A gearmotor drives a conveyor roller through a short toothed belt at the side of the machine, where hands can reach. The drive needs a cover.

The datum is the gearmotor's shaft on the outer face of its steel plate. "Along" points to the roller.
- Roller shaft: 132.4 mm along, 15 mm in diameter. It must pass out through the cover to an encoder that rests on the cover's outside.
- Pulleys with rims of 41 mm at the motor and 51 mm at the roller, reaching 27 mm out from the plate. The motor's shaft ends 30 mm out. The motor shifts by 3 mm to tension the belt.
- Two of the motor's M6 cap screws stand on the plate at 19 mm along, one on each side of the centre line. Their heads leave 63.6 mm between them.
- Two threaded posts, M4 and 35 mm high, stand on the centre line at 30 and 98 mm.
- The plate behind is 66 mm wide at its narrowest and ends 33 mm beyond the roller's shaft.
- No finger may get in from any side.
- 150 a year.

No side may stay open, so the guard is a pan whose rim comes down to the plate all round. It is laser-cut from 1.5 mm DC01, folded on four sides and powder coated.

The pan is 62 mm wide and 194 mm long, inside the plate's outline and 0.8 mm clear of the motor's screw head on each side. That leaves about 4 mm beside the roller's pulley and 9 mm at the motor's end, enough for its 3 mm shift. It rests on the 35 mm posts, 8 mm clear of the pulleys and 5 mm clear of the motor's shaft end.

The rim is 36 mm deep overall and stops 0.5 mm short of the plate. The pan therefore sits on its posts and not on its rim, and the gap is too small for a finger. The folded corners stay open by about 3.5 mm, which is also too narrow, so they need no welding.

An 18 mm hole lets the 15 mm shaft through. Two 4.5 mm holes take the post screws.

The part in OpenSCAD (millimetres):

```openscad
// Belt guard. Its inner face lies on the posts at z = 0, 35 mm out from the gearmotor plate; z points away from the plate.

$fn = 96;

SIDES = [-1, 1];
CLEAR_4 = 4.5;
SKIN = 1.5;
STUB = 15;
GEARMOTOR_AT = [-80, -105.5];
GUARD_POSTS = [30, 98];
GUARD_W = 62;
GUARD_STANDOFF = 35;

GEARMOTOR_CENTRES = norm(GEARMOTOR_AT);

bend = 2 * SKIN;
half = GUARD_W / 2;
length = GEARMOTOR_CENTRES + GUARD_W;
deep = GUARD_STANDOFF + SKIN - 0.5;
eps = 0.01;

function arc(r, centre, from, to, steps = 24) =
    [for (i = [0:steps]) let (a = from + (to - from) * i / steps) centre + r * [cos(a), sin(a)]];

// A right-angle fold and its leg, out along x and down.
// Origin: middle of the edge where the bend begins, on the sheet's outer face; height: from that face.
module flange(width, height, t) {
    rotate([90, 0, 0])
        linear_extrude(width, center = true)
            polygon(concat(
                [[-eps, 0]],
                arc(2 * t, [0, -2 * t], 90, 0),
                [[2 * t, -height], [t, -height]],
                arc(t, [0, -2 * t], 0, 90),
                [[-eps, -t]]
            ));
}

// A hole through the sheet.
module hole(x, d) {
    translate([x, 0, -eps])
        cylinder(d = d, h = SKIN + 2 * eps);
}

// its rim comes down to the gearmotor plate all round; x runs from the gearmotor's shaft to the roller
module pan() {
    difference() {
        union() {
            translate([bend - half, bend - half, 0])
                cube([length - 2 * bend, GUARD_W - 2 * bend, SKIN]);
            for (s = SIDES) {
                translate([GEARMOTOR_CENTRES / 2, s * (half - bend), SKIN])
                    rotate([0, 0, s * 90])
                        flange(length - 2 * bend - 2, deep, SKIN);
                translate([GEARMOTOR_CENTRES / 2 + s * (length / 2 - bend), 0, SKIN])
                    rotate([0, 0, s > 0 ? 0 : 180])
                        flange(GUARD_W - 2 * bend - 2, deep, SKIN);
            }
        }
        for (x = GUARD_POSTS)
            hole(x, CLEAR_4);
        hole(GEARMOTOR_CENTRES, STUB + 3);  // the journal goes on to the encoder
    }
}

pan();
```
